The silt auger of an underwater crawler is a tube that lies in a hood. At its driven end a separate shaft joins the tube to a bearing and a chain wheel. Distances count outward from the end of the tube's hub.

1. Hub: 25 mm bore, 52 mm deep, with an 8 mm cross pin 13 mm inside its end.
2. A rubber lip seal runs on the shaft from 13 to 21 mm.
3. Ball bearing with 25 mm bore, from 23 to 57 mm.
4. Chain wheel with 25 mm bore, from 58 to 94 mm, with two opposite keyways for 8 × 7 mm keys. The chain pulls at 66 mm.
5. The oil-filled case's lid is at 98.5 mm.
6. Torque is 220 N·m in either direction. The chain wheel's pitch radius is 49 mm.
7. The shaft goes in and comes out from outside, with the auger in place.
8. Silty water inside the seal, oil outside. 40 a year.

Torque, chain pull and a rubbing seal meet on one 25 mm diameter. Quenched and tempered stainless 420 gives strength, a hard track for the seal and some resistance to fresh water.

The shaft is turned to 24.98 mm over its whole 146 mm, so it slides through bearing and hub without a shoulder. The seal's track, from 13 to 21 mm, is then plunge-ground to Ra 0.2 to 0.8 µm, as the fine spiral that turning leaves would pump oil or silt under the lip. An M6 thread in its outer end takes a puller. It ends at 97 mm, 1.5 mm short of the lid.

The chain pulls with 220/0.049 = 4.5 kN, about 26 mm beyond the bearing's middle, which bends the shaft with 76 MPa. The weakest place in torsion is between the keyways, where 17 mm is left. Taken as a plain 17 mm bar it sees 228 MPa, which tempered 420 carries.

Two keys share the torque at 8.8 kN each. The keyways are 4 mm deep in the middle, but their walls are 3.3 mm high. On 28 × 3.3 mm of wall that is 95 MPa; a single key would double it. The 8 mm cross hole matches the hub's pin.

The model, in build123d:

```python
"""Drive stub. z counts outward from the auger's middle; the hub ends at z = 304."""

from build123d import *

AUGER_HALF = 272
HUB_PIN = 19
STUB_D = 25
STUB_START = 255
CHAIN_Y = 370
WHEEL_T = 16
WHEEL_LENGTH = 36
SIDES = (-1, 1)  # the keyways lie at -x and +x
X = Vector(1, 0, 0)
Z = Vector(0, 0, 1)


def half_section(*corners):
    """The half section of a round piece from its (diameter, z) corners, to revolve about z."""
    with BuildSketch(Plane.XZ, mode=Mode.PRIVATE) as section:
        Polygon(*[(d / 2, z) for d, z in corners], align=None)
    return section.sketch


DRIVE_STUB_END = CHAIN_Y + 31
KEY_Y = CHAIN_Y + (WHEEL_LENGTH - WHEEL_T) / 2
KEY_LENGTH = WHEEL_LENGTH
end = DRIVE_STUB_END
keyed = True

d = STUB_D - 0.02
with BuildPart() as part:
    revolve(half_section((0, STUB_START), (d - 2, STUB_START), (d, STUB_START + 1), (d, end - 1), (d - 2, end), (8.7, end), (6, end - 2.3), (6, end - 10), (0, end - 10)), Axis.Z)  # M6 to draw it out
    with Locations((0, 0, AUGER_HALF + HUB_PIN)):
        Cylinder(4, 60, rotation=(0, 90, 0), mode=Mode.SUBTRACT)
    if keyed:
        with BuildSketch(*[Plane((s * (STUB_D / 2 - 4), 0, KEY_Y), x_dir=Z, z_dir=X * s) for s in SIDES]):
            SlotOverall(KEY_LENGTH, 8)  # DIN 6885, two keys opposite
        extrude(amount=5, mode=Mode.SUBTRACT)

result = part.part
```
